A busbar at 660 V passes through a plastic tunnel, and a ring coil sits round that tunnel. The tunnel has a joint at mid-length that I don't want to trust alone for the 3 kV test. Please put a second barrier between tunnel and coil, so that the way from the joint to the coil is at least 14 mm.

From the common axis and the mid-plane: the coil's bore is 45.7 mm in diameter; the tunnel is 44.8 across at the middle and 45.1 at the ends; the case floors stand 15.3 either side. The barrier carries no load. It goes into the coil before the case is closed. 50,000 a year.

There is only 0.3 mm of radius between coil and tunnel at the ends, too little for a moulded sleeve. Polyester film fits: two turns of 0.075, wound on a mandrel and cut off, make 0.15 mm. That leaves about 0.17 to the tunnel where it is widest.

The turns are not bonded. The liner is rolled small, slipped into the coil and springs open against the bore, so it needs no glue and follows the coil's real size.

Length does the insulating. At 30 mm the liner reaches 15 either side of the joint, so any path has to run 15 mm to its end before it can turn back to the coil. It still stops 0.3 short of each case floor.

The model, in CadQuery:

```python
"""Bore liner. Polyester film that springs out against the coil's bore; from the tunnel's seam it is 15 round it to the coil."""

import cadquery as cq

CORE_ID = 49.7
CUP_T = 0.65
CUP_SWELL = 0.05
RIM_PLAY = 0.3  # a cup narrows toward its floor and shrinks in the cold, and must not pinch the core
LAYER = 0.9
WRAP_T = 0.1
LINER_T, LINER_L = 0.15, 30
COIL_BUILD = CUP_T + LAYER + WRAP_T
BORE_R = CORE_ID / 2 - CUP_SWELL - RIM_PLAY - COIL_BUILD

# its two turns are drawn as one tube
liner = (
    cq.Workplane("XY")
    .workplane(offset=-LINER_L / 2)
    .circle(BORE_R)
    .circle(BORE_R - LINER_T)
    .extrude(LINER_L)
)

result = liner
```
